The liquid tank of a spraying drone hangs between its landing legs. Capacity: 50 L.

Datum: ground, centre line, nose toward −y; mm.

- Support: two 22 mm tubes along y at x ±198, tops at z 243.
- Above: rails at x ±70, undersides at z 468; M5 screws come down at y −105 and 45.
- Leg crossbars, 28 diameter, z 446, at y −222 and 165; legs splay outward from x ±125.
- Fittings need holes: 158 at (±361, −15) for filling, on top; 36 at (0, −60) on top for a level sensor; 36 at the lowest point, (0, −202, 100), for suction.
- Two valves on the rear underside at (±34, 70, 208), face sloping 25°, M5 screws 20 to each side.
- Screws must not pierce the wall.
- Load: 490 N of liquid, 1.8 times that in a pull-up.
- Crop chemicals, sun. 4,000 a year, with low tool cost.

Rotational moulding makes a large closed vessel from a cheap tool, which suits 4,000 a year. HDPE resists most crop chemicals and can be welded, so every neck and boss becomes part of the wall. For the sun it must be a UV-stabilised grade, as plain HDPE turns brittle outdoors; the model doesn't specify this grade yet.

The space between the legs is narrow, so the tank has a deep keel in the middle and two wings that reach out between front and rear legs, 948 mm across. The wings have flat floors at z 243 that rest on the tubes; the screws above keep the tank from shifting or lifting. The keel slopes down to the suction hole, so the last liquid collects there.

Walls are 3 mm, and the outer corners of keel and wings are rounded by 22 mm, which lets the powder coat them evenly. The keel hangs from the hollow corners where it meets the wings, and if these were sharp, the wall would come out thin or with voids there. In the mould they are standing ridges, so its drawing has the mould-maker grind every one to a radius of 6 to 10 mm; the model leaves this rounding out. The keel's front is plain, as a groove in it would add a sharp rim and serve no need.

The roof lies at z 463, leaving 5 mm for welded screw bosses below the rails. Eight 14 mm holes take blind bosses, four for the rails and four for the valves. All openings are cut after moulding.

The model, in FreeCAD:

```python
"""Tank."""

import math
import FreeCAD as App
import Part
from FreeCAD import Vector

X, Z = Vector(1, 0, 0), Vector(0, 0, 1)


def mirrored(*spots):
    """Each place, and its twin on the other side of the middle."""
    return [(s * spot[0], *spot[1:]) for spot in spots for s in (1, -1)]


def hole(at, along, d, depth):
    """A drilled hole, begun 2 mm outside the surface."""
    return Part.makeCylinder(d / 2, depth + 2, at - along * 2, along)


RAIL_X = 70
TANK_R = 22
TANK_WALL = 3
WING_TOP = 440
TANK_ROOF = 463
SUMP_Z = 100
PAD_SPIGOT = 14
WING = [(150, -156, 318), (396, -119, 318), (452, -64, 318), (452, 34, 318), (396, 89, 318), (150, 98, 318),
        (150, -146, 418), (394, -115, 418), (448, -62, 418), (448, 32, 418), (394, 85, 418), (150, 94, 418), (150, -153, 265), (225, -130, 265), (225, 84, 265), (150, 94, 265)]
KEEL = [(58, -298, 318), (101, -238, 318), (101, 90, 318), (55, -293, 405), (90, -236, 405), (90, 86, 405),
        (56, -295, 222), (50, -280, 184), (30, -235, 122), (30, -170, 122), (72, 86, 240), (98, -236, 270)]
BROW = [(48, -289, 390), (80, -232, 390), (42, -283, 430), (53, -269, 430)]
GUSSET = [(84, -208, 268), (148, -148, 268), (80, -192, 395), (148, -140, 395)]
CROWN = [(205, -140, 405), (205, 84, 405), (165, -118, 441), (165, 64, 441)]
TANK_SCREWS, LEVEL_AT, SUMP_Y = mirrored((RAIL_X, -105), (RAIL_X, 45)), (0, -60), -202
FILLER_AT = mirrored((361, -15))
FILLER_HOLE = 158
VALVE_X = 34
VALVE_BACK = 28
VALVE_SCREWS = mirrored((20, 0))
OUTLET_HOLE = 36


def convex_polyhedron(corners):
    """The convex hull of the corners, with one face per plane."""
    points = [Vector(*corner) for corner in corners]
    faces, seen = [], set()
    for i, a in enumerate(points):
        for j in range(i + 1, len(points)):
            for k in range(j + 1, len(points)):
                normal = (points[j] - a).cross(points[k] - a)
                if normal.Length == 0:
                    continue
                heights = [normal.dot(p - a) for p in points]
                if min(heights) < 0 < max(heights):
                    continue
                flat = tuple(n for n, height in enumerate(heights) if height == 0)
                if flat in seen:
                    continue
                seen.add(flat)
                if max(heights) > 0:
                    normal = normal * -1
                normal.normalize()
                # Corners in order around the outward normal
                ring = [points[n] for n in flat]
                centre = sum(ring, Vector()) * (1 / len(ring))
                u = ring[0] - centre
                v = normal.cross(u)
                ring.sort(key=lambda p: math.atan2(v.dot(p - centre), u.dot(p - centre)))
                faces.append(Part.Face(Part.makePolygon(ring + ring[:1])))
    return Part.makeSolid(Part.makeShell(faces))


def tank_skin(inset):
    """The hollow corners between the lobes are ground to a radius of 6 to 10 mm in the mould, which is left out here."""
    def lobe(corners, r):
        return convex_polyhedron(mirrored(*corners)).makeOffsetShape(r, 1e-4)

    skin = lobe(WING, TANK_R - inset)
    for corners in (KEEL, BROW, CROWN, GUSSET):
        skin = skin.fuse(lobe(corners, TANK_R - inset)).removeSplitter()
    return skin


def valve_holes(side):
    """On the keel's sloping underside."""
    low, high = (Vector(side * VALVE_X, *corner[1:]) for corner in KEEL[9:11])
    down = (low - high).normalize()
    outward = X.cross(down)
    seat = high + down * VALVE_BACK + outward * TANK_R
    return [hole(seat + X * x + down * y, outward * -1, PAD_SPIGOT, 10) for x, y in VALVE_SCREWS]


TANK_HOLES = [hole(Vector(*at, TANK_ROOF), Z * -1, PAD_SPIGOT, 10) for at in TANK_SCREWS]
TANK_HOLES += valve_holes(1) + valve_holes(-1)
TANK_HOLES += [hole(Vector(*LEVEL_AT, TANK_ROOF), Z * -1, OUTLET_HOLE, 18), hole(Vector(0, SUMP_Y, SUMP_Z), Z, OUTLET_HOLE, 18)]

tank = tank_skin(0).cut(tank_skin(TANK_WALL))
for at in FILLER_AT:
    tank = tank.cut(Part.makeCylinder(FILLER_HOLE / 2, 10, Vector(*at, WING_TOP - 8)))
for tool in TANK_HOLES:
    tank = tank.cut(tool)

result = tank.removeSplitter()
Part.show(result)
```
